One motor drives both belts of a conveyor whose rear rail moves to suit the board. This shaft links the two belt pulleys and the motor. Positions are from the front rail's guiding face, rearward.

The front pulley occupies -15 to 12 and is locked to the shaft by an M3 set screw at 9. The rear pulley must slide freely, occupying anything between 38 and 346. Both pulleys run in their own bearings and can be bored to any driving profile. A clamping coupling with an 8 mm bore starts at 429; the motor's own shaft comes into it from behind as far as 442. Torque is up to 1.2 N m, at about 155 rpm. The shaft is put in from the rear, after the pulleys. Quantity: 200 a year.

A pulley that slides and still takes torque needs a profile. A keyed round shaft would need a long keyway milled; bright hexagon bar comes ready to use, so I take 10 mm across flats and saw it to length.

The hexagon runs from -14 to 428, plain all the way, so the shaft passes through both pulleys from the rear. Its front end stays 1 mm inside the front pulley.

The only turned feature is the stub for the coupling: 8 mm in diameter and 13 mm long, with a chamfered end. It stops at 441, 1 mm short of the motor's shaft. This is the weakest section, and 16 × 1,200 / (π × 8³) gives only 12 N/mm².

Twist matters more, as it would let one belt lag. Over 340 mm the full torque turns the bar by about 0.005 rad, or less than 0.1 mm at a belt radius of 18 mm. Stainless 303 turns well and keeps the sliding faces free of rust without a coating.

CAD program (CadQuery, mm):

```python
"""Hexagon shaft. z runs rearward from its front end, which lies at -14 from the front rail's guiding face.
EDGE_Y (that face) and COUPLER_Y (the coupling's start) are counted from the machine's own zero, 200 in front of the face."""

import cadquery as cq

EDGE_Y = 200
TRACK_T = 12
HEX_AF = 10
STUB_D = 8
COUPLER_Y = 629
COUPLER = (25, 26)

HEX_L = COUPLER_Y - 1 - (EDGE_Y - TRACK_T - 2)

shaft = (
    cq.Workplane("XY")
    .transformed(rotate=(0, 0, 30))
    .polygon(6, HEX_AF, circumscribed=True)
    .extrude(HEX_L)
    .faces(">Z")
    .workplane()
    .circle(STUB_D / 2)
    .extrude(COUPLER[1] / 2)
    .faces(">Z")
    .edges()
    .chamfer(0.5)
)

result = shaft
```
